Each of the robot's two hull cameras looks out through a metal bezel, and rain and dust must not get in behind it. Design the seal between bezel and housing.

Datum is the lens axis. The bezel's back is flat, 33 × 29 mm with 3 mm corner radii. The camera body, 27 × 23 mm with 7 mm corner radii, passes through the joint into a pocket of 27.6 × 23.6 mm with the same radii. Four 2.2 mm screws cross the joint at ±13.5 and ±11.5 mm. Tightened, they leave a gap of 0.8 mm. The housing face is printed nylon and slightly rough. The joint is opened only to change a camera. Protection is IP54, outdoors. We need 300 a year.

The seal has to fill a 0.8 mm gap against a rough face, under four small screws. Soft silicone sheet 1 mm thick does this: it is squeezed by a fifth, enough to follow the nylon without bending the bezel. It is die cut flat.

The outside follows the bezel, 33 × 29 mm, so nothing shows or catches. The window matches the pocket, which leaves 0.3 mm round the camera body and a sealing band 2.7 mm wide along the sides. The window keeps the 7 mm corner radius because the screws stand in the corners. With 2.3 mm holes, 1.3 mm of silicone remains between hole and window, and 1.85 mm between hole and outer edge. A square-cornered window would run into the holes.

The part in build123d (millimetres):

```python
"""Bezel gasket."""

from build123d import *

GASKET_T = 1
HULL_BEZEL = (33, 29, 13.5, 11.5)


def corners(across, up):
    return [(a * across, b * up) for a in (-1, 1) for b in (-1, 1)]


def outline(points, plane=Plane.XY, radius=0):
    """A closed outline; a point's third number, or else radius, rounds that corner."""
    with BuildSketch(plane) as sketch:
        Polygon(*[p[:2] for p in points], align=None)
        for x, y, r in [(*p, radius)[:3] for p in points]:
            if r:
                fillet(sketch.vertices().sort_by_distance((x, y, 0))[0], r)
    return sketch.sketch


def panel(xs, ys, plane=Plane.XY, radius=0):
    return outline([(xs[0], ys[0]), (xs[1], ys[0]), (xs[1], ys[1]), (xs[0], ys[1])], plane, radius)


def gasket(edge, window, screws, hole=3.2, thickness=GASKET_T):
    with BuildPart() as cut:
        with BuildSketch():
            add(edge)
            add(window, mode=Mode.SUBTRACT)
            with Locations(screws):
                Circle(hole / 2, mode=Mode.SUBTRACT)
        extrude(amount=thickness)
    return cut.part


def bezel_gasket(width, height, across, up):
    """Between a camera's bezel and its seat"""
    return gasket(panel((-width / 2, width / 2), (-height / 2, height / 2), radius=3), panel((-13.8, 13.8), (-11.8, 11.8), radius=7), corners(across, up), 2.3)


result = bezel_gasket(*HULL_BEZEL)
```
